Two of these guide a rotating tray on a fixed steel column and keep it upright.

- Column: 60 mm ±0.25, with 12 mm cross holes every 25 mm. The middle of this part runs midway between two holes and must not rub on their edges.
- Play on the largest column: at least 0.1 mm.
- Housing: a steel bore of 64 mm, 16 mm deep from the open end, with a step to 62 mm behind it. The innermost 4 mm is widened to 65 mm.
- Radial load: 886 N with the tray filled on one side. Speed below 10 rpm, by hand.
- Runs dry, with coolant and dust about.
- The tray is lowered over the column and lifted off again. The part must stay in its housing.
- 2,000 a year.

Dry running at hand speed suits acetal. At 2,000 a year the bush is turned from tube, with no mould to pay for.

Between two holes there are 13 mm of plain column. The bush is 16 mm long, but a 3 mm lead-in at each end leaves a 10 mm land that stays 1.5 mm clear of both holes. The pressure is 886 / (60 x 10) = 1.5 MPa. The lead-ins also help it over the column's end and past the holes.

The outside is 64.1 mm for a press fit. The bore is turned to 60.5 mm and closes to about 60.4 mm when pressed in, which leaves 0.15 mm of play on the largest column. A bead of 64.7 mm near the leading end springs into the widened part of the housing and keeps the bush in when the tray is lifted. A ramp in front of the bead starts it into the bore.

The model, in build123d:

```python
"""Guide bush."""

from build123d import *

COLUMN_FIT = 60.4
BUSH_D, BUSH_L, BUSH_LEAD, BUSH_TIGHT = 64, 16, 3, 0.1
SLEEVE_BORE = 62
BEAD_D = 64.7
BEAD_L = 3.7
BEAD_RAMP = 1.5
CHAMFER = 0.5
UP = (Align.CENTER, Align.CENTER, Align.MIN)
DOWN = (Align.CENTER, Align.CENTER, Align.MAX)

bore = (COLUMN_FIT + BUSH_TIGHT) / 2  # it closes by the interference
with BuildPart() as bush:
    Cylinder((BUSH_D + BUSH_TIGHT) / 2, BUSH_L - BEAD_RAMP, align=UP)
    with Locations((0, 0, BUSH_L - BEAD_RAMP)):  # this end leads
        Cylinder(BEAD_D / 2, BEAD_L - BEAD_RAMP, align=DOWN)
        Cone(BEAD_D / 2, BEAD_D / 2 - CHAMFER, BEAD_RAMP, align=UP)
    Hole(bore)
    with Locations(Pos(), Pos(Z=BUSH_L) * Rot(X=180)):  # lead-ins for the column
        Cone(SLEEVE_BORE / 2, bore, BUSH_LEAD, align=UP, mode=Mode.SUBTRACT)

result = bush.part
```
